Along the left side of a desktop router, a drag chain feeds cables to the moving gantry. This part carries the chain's lower run. Measure outward from the side of the fixed table, and rearward from its front.

The frame offers a ledge from 4 to 17 mm out, with M3 threads 13 mm out, at 110, 310 and 500 mm. The chain is 27 mm wide and its centre line is 25 mm out. Its fixed end takes two M3 screws, 8 mm apart across the chain, at 242 mm. From there it lies forward, at full travel to 15 mm from the front. Cables arrive from the rear and need ties on the same centre line, with M3 screws at 408 and 524 mm. The gantry's upright sweeps past 37 mm above the ledge. The chain and its cables weigh under 0.5 kg. The frame is 530 mm long; 3,000 a year.

A light chain needs a flat floor and something to keep it from wandering off, and stock aluminium angle gives both. I use 35 x 10 x 3 mm, sawn and drilled, with the short leg standing up on the outside. Its inner face is 0.5 mm from the chain, and its top is 27 mm below the passing upright.

The floor reaches from 7 to 42 mm out, so it covers the ledge's threads and the whole chain. The chain's inner edge runs over the front ledge screw, so the ledge holes are countersunk and the heads sit flush. The chain's end and the cable ties screw into M3 threads cut right through the 3 mm floor.

The front is cut at a slant, from 70 mm at the outer edge to about 9 mm at the inner one. At full travel the foremost links therefore rest on their inner side only, which is enough for so light a chain. The slant also leaves two 30° points, at the floor's inner corner and on the standing leg's inner edge. Left sharp, they could cut a hand, so both are filed to a 1 mm radius. The floor then starts about 12 mm from the front, and the chain loses no support, since the rounding takes only the inner 2 mm of the floor and the chain runs 4.5 mm from that edge. The other sawn edges are broken by 0.3 mm when they are deburred, before the tray is fitted; so small a break is a note to the workshop and isn't drawn.

The part in build123d (millimetres):

```python
"""Y chain tray.

x runs from the tray's outer edge, 42 mm out, toward the table; y runs rearward from the table's front, and z up from the ledge.
Y_TRAY_X and Y_CHAIN_X count from the middle of the table, which is MEMBER_L wide.
"""

import math
from typing import NamedTuple
from build123d import *

MEMBER_L = 320
BED_L = 530
END_SCREW = (12, 4)
ANGLE_T = 3
TRAY_W = 35
Y_TRAY_H = 10
Y_TRAY_X = -202
Y_TRAY_FRONT = 70
Y_TRAY_MITRE = 60
POINT_R = 1  # on the 30 degree points that the slanted cut leaves
TRAY_SCREW_OUT = 13
TRAY_SCREW_Y = (110, 310, 500)
Y_CHAIN_X = -185
Y_CHAIN_FIXED = 230
MOUNT_SCREW = 8
TRAY_TIE_Y = (516, 400)
PITCH = {3: 0.5, 4: 0.7, 5: 0.8, 6: 1, 8: 1.25}
CLEAR = {3: 3.4, 4: 4.5, 5: 5.5, 6: 6.6, 8: 9}
SUNK_HEAD = {3: 6.72, 4: 8.96, 5: 11.2}  # ISO 10642
LEAD_IN = 0.4
DOWN = (0, 0, -1)
ON, UNDER = (Align.CENTER, Align.CENTER, Align.MIN), (Align.CENTER, Align.CENTER, Align.MAX)
CUT, SIDES = Mode.SUBTRACT, (-1, 1)


class Holes(NamedTuple):
    """Like holes that start at spots and run along way. A tapped or bored hole is blind unless it goes through."""

    name: str
    way: tuple
    spots: list
    d: float
    depth: float
    kind: str = "drill"  # drill, ream, tap, bore (H7) or pocket
    through: bool = False
    counterbore: tuple = ()
    sink: float = 0
    follows: bool = False  # a hole that is there already

    @property
    def core(self):
        """Size and depth of the tap drill."""
        return self.d - PITCH[self.d], self.depth + 3 * PITCH[self.d]

    @property
    def mouth(self):
        return self.sink or (self.d + 2 * LEAD_IN if self.kind in ("bore", "pocket") else 0)


def cut_holes(table):
    for h in table:
        with Locations([Plane(spot, z_dir=-Vector(h.way)) for spot in h.spots]):
            if h.counterbore:
                CounterBoreHole(h.d / 2, h.counterbore[0] / 2, h.counterbore[1], h.depth)
            else:
                Cylinder(h.d / 2, h.depth, align=UNDER, mode=CUT)
            if h.mouth:
                Cone(h.d / 2, h.mouth / 2, (h.mouth - h.d) / 2, align=UNDER, mode=CUT)
            if h.kind == "bore" and h.through:
                with Locations((0, 0, -h.depth)):
                    Cone(h.mouth / 2, h.d / 2, LEAD_IN, align=ON, mode=CUT)
            if h.kind == "ream":  # the drill's point
                with Locations((0, 0, -h.depth)):
                    Cone(0, h.d / 2, 0.3 * h.d, align=UNDER, mode=CUT)
            if h.kind == "tap" and not h.through:
                Cylinder(h.core[0] / 2, h.core[1], align=UNDER, mode=CUT)


def outline(*points):
    """A face through corners (x, y) or (x, y, radius)."""
    with BuildSketch() as face:
        Polygon(*[p[:2] for p in points], align=None)
        for radius in sorted({p[2] for p in points if len(p) > 2}):
            corners = [p[:2] for p in points if p[2:] == (radius,)]
            fillet([v for v in face.vertices() if any(math.dist((v.X, v.Y), c) < 1e-6 for c in corners)], radius)
    return face.sketch


def extruded(section, axis, start, end, mode=Mode.ADD):
    """Extrudes a section drawn in (y, z), (x, z) or (x, y) along X, Y or Z."""
    plane, way = {"X": (Plane.YZ, 1), "Y": (Plane.XZ, -1), "Z": (Plane.XY, 1)}[axis]
    extrude(plane.offset(way * start) * section, way * (end - start), dir=plane.z_dir, mode=mode)


def angle_leg(width, low, high):
    """One leg of the stock angle, cut at a slant in front, with its point rounded."""
    tip = Y_TRAY_FRONT - width * math.tan(math.radians(Y_TRAY_MITRE))
    extruded(outline((0, Y_TRAY_FRONT), (width, tip, POINT_R), (width, BED_L), (0, BED_L)), "Z", low, high)


Y_TRAY_HOLES = [
    Holes("tray screws", DOWN, [(-MEMBER_L / 2 - TRAY_SCREW_OUT - Y_TRAY_X, y, ANGLE_T) for y in TRAY_SCREW_Y], CLEAR[3], ANGLE_T, sink=SUNK_HEAD[3]),
    Holes("chain screws", DOWN, [(Y_CHAIN_X - Y_TRAY_X + s * END_SCREW[1], Y_CHAIN_FIXED + END_SCREW[0], ANGLE_T) for s in SIDES], 3, ANGLE_T, "tap", through=True),
    Holes("tie mount screws", DOWN, [(Y_CHAIN_X - Y_TRAY_X, y + MOUNT_SCREW, ANGLE_T) for y in TRAY_TIE_Y], 3, ANGLE_T, "tap", through=True),
]

with BuildPart() as piece:
    # Deburring breaks the other sawn edges by 0.3, which isn't drawn
    angle_leg(TRAY_W, 0, ANGLE_T)  # floor
    angle_leg(ANGLE_T, ANGLE_T, Y_TRAY_H)  # standing leg
    cut_holes(Y_TRAY_HOLES)

result = piece.part
```
